Design the scoop that throws a golf ball (42.7 mm, 46 g) over an opponent, for a small soccer robot. Six a year.

It hangs between two levers that swing it up and forwards by 17°, or 26° if it misses the ball. Datum: the levers' pivot axis, 21 mm above the carpet.
- Levers: inner faces 63 mm apart. Each has two 3 mm dowel bores, 15.9 ahead and 9.9 below, and 5.3 ahead and 0.7 above, with an M3 screw hole midway.
- Ball: waits on the carpet, its centre 45 mm ahead.
- A kicking plate, 52 mm wide, slides forwards between the levers. Its lower edge runs 8.5 mm below the pivot. Leave it free.
- At rest, stay 2 mm or more off the carpet and within 32 mm ahead of the pivot.
- Worst blow: 500 N, backwards and down at 45°, in the middle close to the front edge.

It becomes a U: a low blade under the kicking plate's path, and two arms back to the levers. I mill it from 7 mm thick 7075, for strength at low swinging mass.

The face leans at 45°, square to the blow, and its edge sits 3 mm above the carpet, 29 mm ahead of the pivot. The sole is cut parallel to the floor and leaves a 0.5 mm land, so the edge isn't a knife. The 9.5 mm long blade tops out 10.9 mm below the pivot, 2.4 mm under the plate. Arms 4.5 mm wide leave 54 mm between them for the 52 mm plate.

Taken as a simple beam between the arms, the blade sees 500 × 58.5 / 4 = 7.3 N m, roughly 180 MPa at the sole before any twist; 7075 yields near 500. The small hole in the face is therefore blind, 2 mm deep, and leaves the stretched sole whole. Reamed holes in the arms take the dowels that carry the blow; the M3 thread between them only clamps.

The model, in build123d:

```python
"""Chip shovel. Lies on its face.

The origin is the middle of the line where face and sole would meet, 29 mm ahead of the pivot axis and 18 mm below it.
As mounted, y runs up and back along the face, and z back and down into the metal.
"""

from math import asin, atan2, cos, hypot, radians, sin, tan
from build123d import *

SHOVEL_ANGLE = 45
SHOVEL_W = 63
SHOVEL_T = 7
BLADE_L, EDGE_LAND, ARM_W, ARM_L = 10, 0.5, 4.5, 33.5
ARM_DOWELS = (15, 30)
ARM_SCREW = 22.5
ARM_DOWEL_D = 3
PITCH = {2: 0.4, 2.5: 0.45, 3: 0.5, 6: 1}
PRESS = 0.02  # a dowel's hole is reamed so much under
UP = (0, 0, 1)
ON_BASE = (Align.CENTER, Align.CENTER, Align.MIN)


def wrapped(circles):
    """The face inside a band laid anticlockwise round circles (x, y, r); a negative r is a hollow, 0 a sharp corner."""
    runs = []
    for (x0, y0, r0), (x1, y1, r1) in zip(circles, circles[1:] + circles[:1]):
        way = atan2(y1 - y0, x1 - x0) + asin((r0 - r1) / hypot(x1 - x0, y1 - y0))
        out = Vector(sin(way), -cos(way))
        runs.append((Vector(x0, y0) + out * r0, Vector(x1, y1) + out * r1))
    with BuildSketch() as face:
        with BuildLine():
            for (a, b), (c, _) in zip(runs, runs[1:] + runs[:1]):
                Line(a, b)
                if (c - b).length > 1e-6:
                    TangentArc(b, c, tangent=b - a)
        make_face()
    return face.sketch


def symmetric(right_half):
    """Circles of the right half, from front to rear, and those of the left half back again."""
    return right_half + [(-x, y, r) for x, y, r in reversed(right_half) if x]


def tapped(at, along, size, depth):
    pitch = PITCH[size]
    return {"at": at, "along": along, "d": size - pitch, "depth": depth + 3 * pitch, "tap": size, "tap_depth": depth}


def drilled(at, along, d, depth):
    return {"at": at, "along": along, "d": d, "depth": depth}


def reamed(at, along, d, depth):
    return drilled(at, along, round(d - 0.2, 1), depth) | {"ream": d}


def cut_holes(holes):
    """Sinks a table of holes into the part."""
    for hole in holes:
        with Locations(Plane(hole["at"], z_dir=hole["along"])):
            Cylinder(hole.get("ream", hole["d"]) / 2, hole["depth"], align=ON_BASE, mode=Mode.SUBTRACT)
            if "tap" in hole:
                Cylinder(hole["tap"] / 2, hole["tap_depth"], align=ON_BASE, mode=Mode.SUBTRACT)
            if "countersink" in hole:
                Cone(hole["countersink"] / 2, 0, hole["countersink"] / 2, align=ON_BASE, mode=Mode.SUBTRACT)


def shovel_outline():
    half, inner = SHOVEL_W / 2, SHOVEL_W / 2 - ARM_W
    return wrapped(symmetric([(half, EDGE_LAND, 0), (half - 1, ARM_L - 1, 1), (inner + 1, ARM_L - 1, 1), (inner - 1.7, BLADE_L + 1.7, -1.7)]))


ARM_HOLES = [hole for side in (1, -1) for hole in (
    tapped((side * SHOVEL_W / 2, ARM_SCREW, SHOVEL_T / 2), (-side, 0, 0), 3, ARM_W + 1),
    *(reamed((side * SHOVEL_W / 2, s, SHOVEL_T / 2), (-side, 0, 0), ARM_DOWEL_D - PRESS, ARM_W + 1.5) for s in ARM_DOWELS))]
BLADE_HOLE = drilled((0, BLADE_L / 2, 0), UP, 2.5, 2)  # it is blind, and leaves the sole whole where the chip stretches it

with BuildPart() as part:
    extrude(shovel_outline(), SHOVEL_T)
    with BuildSketch(Plane.YZ):  # the sole, parallel to the floor
        Polygon((0, 0), (SHOVEL_T / tan(radians(SHOVEL_ANGLE)), SHOVEL_T), (0, SHOVEL_T))
    extrude(amount=SHOVEL_W, both=True, mode=Mode.SUBTRACT)
    cut_holes([BLADE_HOLE] + ARM_HOLES)

result = part.part
```
